The right side, top, bottom and back of a servo driver's case. Millimetres from the driver's left front bottom corner: x right, y back, z up.
- Height 203, back at y = 170.5. Meets the left cover at x = 24.2 and the front at y = 20.
- Heat sink wall at x = 28 to 32, z = 2.4 to 200.6, with outward barbs 8 wide at y = 46 and 140, top and bottom. Its 4 mm foot passes out to the left at the back.
- The front's hooks, 8 wide, catch at x = 53 and 73, y = 32, top and bottom.
- Brake plug through the top: x = 47.6 to 62.6, y = 43.5 to 66.5.
- Live capacitors reach x = 77.6; keep 5 mm off. They and the boards need air.
- Rating plates on the right, 51.5 wide, 59 and 30.8 high.
- Cabinet space ends at x = 95.
- No finger may enter; flame-retardant. 20,000 a year.

This is a deep tray drawn along x, moulded in PC-ABS V0 with 2 mm walls and 0.6° of draft. Its side wall stands at x = 83.8 to 85.8, 6 mm off the capacitors.

The side carries eight rows of slots, eight of 3 mm and one of 4 mm in each row, all 22 mm long. They open about 48 cm² and are far too narrow for a finger. Top and bottom have 3 mm slots too, so warm air can rise through. Two slides form these, together with the windows and the plug's opening.

The shell needs no screws. Four windows snap over the heat sink's barbs, and ribs running in from the side wall stand on the heat sink at x = 32, which leaves the snaps 0.2 mm of play. Four more windows take the front's hooks.

The back is cut away for the foot. Two fields, 0.3 mm deep, place the rating plates.

The part in FreeCAD (millimetres):

```python
"""Shell."""

import math
import FreeCAD as App
import Part
from FreeCAD import Vector

WIDE, DEEP, HIGH = 85.8, 170.5, 203
WALL, DRAFT, EDGE_R = 2, 0.6, 1.5
SPLIT_X, SPLIT_Y = 24.2, 20  # seams: fan cover to shell, and front to both
FOOT_T = 4
VENT_W, VENT_L, VENT_PITCH, VENT_FIRST, VENTS, VENT_ROWS, VENT_ROW_PITCH = 3, 22, 5.5, 120, 8, 8, 24
WIDE_VENT_W, WIDE_VENT_AT = 4, 165
PLATE_Y, PLATE_ZS, PLATE_DEPTH = (43.3, 94.8), ((56, 115), (116.2, 147)), 0.3  # sunk fields for the rating plates
HOOK_W = 8
HOOK_XS = (53, 73)
HOOK_Y = 32
BARB_PLAY = 0.2
CATCH_YS = (46, 140)  # the heat sink's barbs
BASE_X = (28, 32)
BOARD_T = 1.6
POWER_X = 46
BRAKE_PORT_AT = (55, 184)
BRAKE_PORT_W = 23
BRAKE_PLUG_T = 15


def span(middle, size):
    return middle - size / 2, middle + size / 2


def outline(x, y, z, radius=0):
    """A rectangle over two spans at height z, with rounded corners if there is a radius."""
    (x0, x1), (y0, y1) = x, y
    if not radius:
        return Part.makePolygon([Vector(x0, y0, z), Vector(x1, y0, z), Vector(x1, y1, z), Vector(x0, y1, z), Vector(x0, y0, z)])
    centres = [
        Vector(x1 - radius, y1 - radius, z),
        Vector(x0 + radius, y1 - radius, z),
        Vector(x0 + radius, y0 + radius, z),
        Vector(x1 - radius, y0 + radius, z),
    ]
    arcs = [Part.makeCircle(radius, c, Vector(0, 0, 1), 90 * i, 90 * i + 90) for i, c in enumerate(centres)]
    edges = []
    for i, arc in enumerate(arcs):
        edges += [Part.makeLine(arcs[i - 1].Vertexes[-1].Point, arc.Vertexes[0].Point), arc]
    return Part.Wire(edges)


def block(x, y, z, pull="z", draft=0, radius=0):
    """A block over three spans. With draft it narrows from the first end of the span named by pull to the second."""
    spans, k = (x, y, z), "xyz".index(pull)
    across, along = sorted(spans[(k + 1) % 3]), sorted(spans[(k + 2) % 3])
    start, end = spans[k]
    if draft:
        d = abs(end - start) * math.tan(math.radians(draft))
        foot = outline(across, along, start, radius)
        top = outline((across[0] + d, across[1] - d), (along[0] + d, along[1] - d), end, radius - d if radius else 0)
        body = Part.makeLoft([foot, top], True, True)
    else:
        foot = outline(across, along, min(start, end), radius)
        body = Part.Face(foot).extrude(Vector(0, 0, abs(end - start)))
    if pull != "z":  # a third of a turn about the diagonal swaps the axes round
        body.rotate(Vector(0, 0, 0), Vector(1, 1, 1), 120 * (k + 1))
    return body


FOOT_FACE = DEEP - FOOT_T


def both_ends(z):
    return [z, tuple(HIGH - v for v in z)]


def tray(inset, open_x, closed_x, y):
    """The outside (or, inset by the wall, the inside) of a moulding that is drawn along x."""
    end = closed_x + math.copysign(inset, open_x - closed_x)
    form = block((open_x, end), (y[0] + inset, y[1] - inset), (inset, HIGH - inset), "x", DRAFT, 2.5 - inset * 0.6)
    rim = [e for e in form.Edges if abs(e.CenterOfMass.x - end) < 0.01]
    return form.makeFillet(EDGE_R if not inset else 0.5, rim)


def shell_room():
    return tray(WALL, SPLIT_X, WIDE, (-SPLIT_Y, DEEP))


def foot_room():
    return block((SPLIT_X, BASE_X[1] + 0.2), (FOOT_FACE - 0.6, DEEP + 9), (-9, HIGH + 9), "x", 1)


def slot(length, width):
    """A cutter for a slot along x, long enough to go through a wall."""
    r = width / 2
    h = length / 2 - r
    wire = Part.Wire([
        Part.makeCircle(r, Vector(h, 0, 0), Vector(0, 0, 1), -90, 90),
        Part.makeLine(Vector(h, r, 0), Vector(-h, r, 0)),
        Part.makeCircle(r, Vector(-h, 0, 0), Vector(0, 0, 1), 90, 270),
        Part.makeLine(Vector(-h, -r, 0), Vector(h, -r, 0)),
    ])
    return Part.Face(wire).extrude(Vector(0, 0, WALL + 2))


def end_slots(x, ys, length):
    """Air slots through the top and bottom walls, lying along x."""
    cutter = slot(length, VENT_W)
    return [cutter.translated(Vector(x, y, z)) for z in (-1, HIGH - WALL - 1) for y in ys]


rows = [HIGH / 2 + (k - (VENT_ROWS - 1) / 2) * VENT_ROW_PITCH for k in range(VENT_ROWS)]

shell = tray(0, SPLIT_X, WIDE, (0, DEEP))
shell = shell.cut(shell_room())
shell = shell.cut(block((0, WIDE), (-1, SPLIT_Y), (-1, HIGH + 1)))
shell = shell.cut(foot_room())

ribs = []
for y in CATCH_YS:  # ribs that stand on the heat sink
    for z in both_ends((1, 5.5)):
        ribs.append(block((WIDE - WALL + 0.2, BASE_X[1]), span(y - HOOK_W, 2), z, "x", 0.5))
shell = shell.fuse(ribs)

vent = slot(VENT_L, VENT_W).rotated(Vector(0, 0, 0), Vector(0, 1, 0), -90)
wide_vent = slot(VENT_L, WIDE_VENT_W).rotated(Vector(0, 0, 0), Vector(0, 1, 0), -90)
cuts = [vent.translated(Vector(WIDE + 1, VENT_FIRST + k * VENT_PITCH, z)) for k in range(VENTS) for z in rows]
cuts += [wide_vent.translated(Vector(WIDE + 1, WIDE_VENT_AT, z)) for z in rows]
cuts += [block((WIDE, WIDE - PLATE_DEPTH), PLATE_Y, z, "x", 0, 2) for z in PLATE_ZS]
for x in (48, 71):
    cuts += end_slots(x, [VENT_FIRST + k * VENT_PITCH for k in range(-6, VENTS) if k != 2], VENT_L - 2)
for z in both_ends((-1, WALL + 1)):  # windows for the barbs
    cuts += [block((BASE_X[0] - BARB_PLAY, BASE_X[1] + 0.5), span(y, HOOK_W + 0.5), z) for y in CATCH_YS]
    cuts += [block(span(x, HOOK_W + 0.4), (HOOK_Y - BARB_PLAY, HOOK_Y + 3.5), z) for x in HOOK_XS]
plug_x = POWER_X + BOARD_T
cuts.append(block((plug_x - 0.6, plug_x + BRAKE_PLUG_T + 0.6), span(BRAKE_PORT_AT[0], BRAKE_PORT_W + 1.2), (HIGH - WALL - 1, HIGH + 1), radius=0.6))
shell = shell.cut(cuts)

result = shell
Part.show(result)
```
